- Front, sides and rear jambs of an outdoor charging post; 2,000 a year.
- Datum: ground at the centre; x right, y rear, z up.
- Foot plate 237 × 117 welded inside at z = 55. Half-round top, R120, 120 deep, edges R6, from z = 1380.
- Rear opening 180 wide, z = 88 to 1360. The door's foam seats 10 behind the rear face, at x = ±93.
- A separate sill, z = 55 to 88, and a rear head, from z = 1360 up, are welded in between the jambs, 186 wide, each with a lip of its own.
- Front, under a bonded round-ended panel 172 × 330 at z = 1304: display 95 × 54 (z 1302.5); light bars 8 × 81 (x ±71.5, z 1290); card loops 44 across (x ±33.5, z 1200); antenna 70 × 20 (z 1405).
- Their standoffs, 4.2 shank: 96 × 82, 143 × 102 and 67 × 60 about z 1302.5, 1290, 1200.
- Each side: stop recess 62 across (z 1323); socket 54 × 44 (z 1139); press-in nuts, 6.4 shank, 80 × 74 about z 1160; gland recess 76 wide, z 459 to 531.
- Push: 500 N at z = 1100.

Every wall is flat with straight folds, so one laser-cut blank of 1.5 mm galvanised sheet makes front, sides, jambs and their lips without a press tool. The front runs up as a half disc of R114 to meet the top's rounded edge.

The push gives 500 × 1.012 = 506 N·m at the bottom of the opening. With a second moment of about 1.9 million mm⁴ and 86 mm to the far edge, that is some 23 MPa.

Each jamb ends in a lip that rises 10 mm behind the rear face and curls back. The foam lies on a round bead, and water runs down outside it.

At the front, the steel laps under the light bars by 1 mm, and the display's opening is 96 × 56. The card loops share one opening, 128 wide, since steel round each would be a shorted turn. Four tongues, 12 wide, reach in to carry their boards.

The part in CadQuery (millimetres):

```python
"""Column. Front, sides, jambs and gutter lips, folded from one sheet; heights count from the floor."""

import math
import cadquery as cq

T = 1.5  # sheet of the enclosure
BEND_R = 1.5
FOLD = BEND_R + T
CLINCH = {3: (4.2, 6.3, 1.5), 4: (5.4, 7.9, 2), 5: (6.4, 8.7, 2)}  # shank, body, height
STANDOFF_D = 4.2
BASE_H = 55
WIDTH, HEIGHT, EDGE_R = 240, 1500, 6
DEPTH = 120
SPRING_Z = HEIGHT - WIDTH / 2  # where the arch begins
FLAT_R = WIDTH / 2 - EDGE_R
OPENING_W, OPENING_Z = 180, (88, 1360)  # door opening; a spanner on the dome nut of the mains cable's gland, which stands on a coupling in the foot plate, passes over its sill
OPENING_H = OPENING_Z[1] - OPENING_Z[0]
LIP_H, LIP_EAR = 10, 2 * FOLD  # gutter lip round the opening; the upright beads run on to close its corners
JAMB_X = OPENING_W / 2 + FOLD
FASCIA_W, FASCIA_H, FASCIA_Z = 172, 330, 1304
FASCIA_LAND = 8
DISPLAY_Z = 1302.5
WINDOW_R = 1.5  # corners of the display's opening
DISPLAY_CUT = (96, 56)
DISPLAY_PITCH = (96, 82)
BAR_W, BAR_H, BAR_X, BAR_Z = 8, 81, 71.5, 1290
BAR_LAP = 1
LIGHT_PITCH = 102
READER_X, READER_Z = 33.5, 1200
READER_PITCH = 60
READER_CUT_W, READER_CUT_TOP, READER_TONGUE = 128, 1248, 12
ANTENNA_CUT = (90, 40)
ANTENNA_Z = 1405
STOP_Z = 1323
CUP_BORE = 56
CUP_R = 3
GLAND = {16: (10, 19, 23, 5.5, 22, 5), 25: (10, 30, 30, 7.2, 32, 6), 40: (15, 53, 46, 11)}
GLAND_TIP, GLAND_SLOPE = (131, 493), 30
POCKET_W, POCKET_BELOW = 76, 36  # the head of a 30 spanner turns in it
POCKET_R, POCKET_FLOOR_R = 20, 4
FLANGE_Z = 1160
FLANGE_PITCH = (80, 74)
SOCKET_CUT, SOCKET_CUT_Z = (54, 44), 1139  # the socket's back passes through the side wall


def grid(pitch_x, pitch_y, x=0, y=0):
    """The four corners of a hole pattern about (x, y)."""
    return [(x + i * pitch_x / 2, y + j * pitch_y / 2) for j in (-1, 1) for i in (-1, 1)]


def slanted(angle):
    """The direction that points to +x and so many degrees down."""
    return cq.Vector(math.cos(math.radians(angle)), 0, -math.sin(math.radians(angle)))


PORTS = (-1, 1)  # port A on the left, port B on the right
GLAND_AT = cq.Vector(GLAND_TIP[0], 0, GLAND_TIP[1]) - slanted(GLAND_SLOPE) * GLAND[25][2]
POCKET = cq.Plane(origin=GLAND_AT, xDir=(0, 1, 0), normal=slanted(GLAND_SLOPE))
POCKET_ABOVE = (WIDTH / 2 - T - GLAND_AT.x) / math.sin(math.radians(GLAND_SLOPE))
POCKET_SILL = (POCKET_ABOVE + POCKET_BELOW) * math.tan(math.radians(GLAND_SLOPE))
POCKET_Z = (
    POCKET.toWorldCoords((0, -POCKET_BELOW, POCKET_SILL)).z,
    POCKET.toWorldCoords((0, POCKET_ABOVE, 0)).z,
)
DISPLAY_POSTS = grid(*DISPLAY_PITCH, 0, DISPLAY_Z)
LIGHT_POSTS = grid(2 * BAR_X, LIGHT_PITCH, 0, BAR_Z)
READER_POSTS = grid(2 * READER_X, READER_PITCH, 0, READER_Z)
HEAD_POSTS = LIGHT_POSTS + READER_POSTS


def front(x=0, z=0):
    """Workplane on the inner face of the front wall, looking outward."""
    return cq.Workplane("XZ", origin=(x, -(DEPTH / 2 - T), z))


def reader_cutout():
    """One opening, wide of both loops, so that their field returns through it and the steel is no shorted turn; four tongues carry the boards."""
    window = (
        front(0, READER_CUT_TOP - FASCIA_H / 2)
        .rect(READER_CUT_W, FASCIA_H)
        .extrude(T)
        .edges("|Y")
        .fillet(8)
    )
    tongues = (
        front()
        .pushPoints(grid(2 * READER_X, 2 * READER_PITCH, 0, READER_Z))
        .slot2D(READER_PITCH + READER_TONGUE, READER_TONGUE, 90)
        .extrude(T)
    )
    cutout = (
        front(0, FASCIA_Z)
        .slot2D(FASCIA_H - 2 * FASCIA_LAND, FASCIA_W - 2 * FASCIA_LAND, 90)
        .extrude(T)
        .intersect(window)
        .cut(tongues)
    )
    roots = cutout.edges("|Y").filter(
        lambda e: abs(abs(e.Center().x) - READER_X) < READER_TONGUE
        and abs(e.Center().z - READER_Z) > READER_PITCH / 2 + 1
    )
    return roots.fillet(2)


def front_cutouts():
    """Behind the fascia."""
    display = front(0, DISPLAY_Z).rect(*DISPLAY_CUT).extrude(T).edges("|Y").fillet(WINDOW_R)
    bars = (
        front()
        .pushPoints([(i * BAR_X, BAR_Z) for i in PORTS])
        .slot2D(BAR_H - 2 * BAR_LAP, BAR_W - 2 * BAR_LAP, 90)
        .extrude(T)
    )
    antenna = front(0, ANTENNA_Z).rect(*ANTENNA_CUT).extrude(T).edges("|Y").fillet(5)
    posts = front().pushPoints(DISPLAY_POSTS + HEAD_POSTS).circle(STANDOFF_D / 2).extrude(T)
    return display.union(bars).union(reader_cutout()).union(antenna).union(posts)


def side_cutouts():
    """For stop cup, holster and gland pocket."""
    cup = cq.Workplane("YZ", origin=(0, 0, STOP_Z)).circle(CUP_BORE / 2 + CUP_R).extrude(WIDTH / 2, both=True)
    socket = (
        cq.Workplane("YZ", origin=(0, 0, SOCKET_CUT_Z))
        .rect(*SOCKET_CUT)
        .extrude(WIDTH / 2, both=True)
        .edges("|X")
        .fillet(3)
    )
    flange = (
        cq.Workplane("YZ")
        .pushPoints(grid(*FLANGE_PITCH, 0, FLANGE_Z))
        .circle(CLINCH[5][0] / 2)
        .extrude(WIDTH / 2, both=True)
    )
    mouth = (
        cq.Workplane("YZ", origin=(0, 0, (POCKET_Z[0] + POCKET_Z[1]) / 2))
        .rect(POCKET_W, POCKET_Z[1] - POCKET_Z[0])
        .extrude(WIDTH / 2, both=True)
        .edges("|X and <Z")
        .fillet(POCKET_R + T)
        .edges("|X and >Z")
        .fillet(POCKET_FLOOR_R + T)
    )
    return cup.union(socket).union(flange).union(mouth)


def gutter_lip():
    """The gutter lip: it leaves the wall's inner face toward -x, rises along y and curls back, so that the seal lies on a round bead."""
    diagonal = math.sqrt(0.5)
    curl_y = LIP_H - BEND_R
    lip = (
        cq.Workplane("XY", origin=(JAMB_X, DEPTH / 2 - T, OPENING_Z[0] - LIP_EAR))
        .moveTo(0, 0)
        .threePointArc((-FOLD * diagonal, FOLD - FOLD * diagonal), (-FOLD, FOLD))
        .lineTo(-FOLD, curl_y)
        .threePointArc((0, curl_y + FOLD), (FOLD, curl_y))
        .lineTo(BEND_R, curl_y)
        .threePointArc((0, curl_y + BEND_R), (-BEND_R, curl_y))
        .lineTo(-BEND_R, FOLD)
        .threePointArc((-BEND_R * diagonal, FOLD - BEND_R * diagonal), (0, T))
        .close()
        .extrude(OPENING_H + 2 * LIP_EAR)
    )
    # only the outer half of the bead runs on past the opening
    for z in (OPENING_Z[0] - LIP_EAR, OPENING_Z[1]):
        lip = lip.cut(
            cq.Workplane("XY", origin=(JAMB_X - FOLD, DEPTH / 2, z)).rect(2 * FOLD, DEPTH).extrude(LIP_EAR)
        )
    return lip


wall_h = SPRING_Z - BASE_H
inside = (
    cq.Workplane("XY", origin=(0, 0, BASE_H))
    .rect(WIDTH - 2 * T, DEPTH - 2 * T)
    .extrude(wall_h)
    .edges("|Z")
    .fillet(EDGE_R - T)
)
doorway = cq.Workplane("XY", origin=(0, DEPTH / 2, BASE_H)).rect(2 * JAMB_X, DEPTH).extrude(wall_h)
column = (
    cq.Workplane("XY", origin=(0, 0, BASE_H))
    .rect(WIDTH, DEPTH)
    .extrude(wall_h)
    .edges("|Z")
    .fillet(EDGE_R)
    .cut(inside)
    .cut(doorway)
)

lip = gutter_lip()
column = column.union(lip).union(lip.mirror("YZ", (0, 0, 0)))

arch = (
    front(0, SPRING_Z)
    .moveTo(-FLAT_R, 0)
    .threePointArc((0, FLAT_R), (FLAT_R, 0))
    .close()
    .extrude(T)
)
column = column.union(arch).cut(front_cutouts()).cut(side_cutouts())

result = column
```
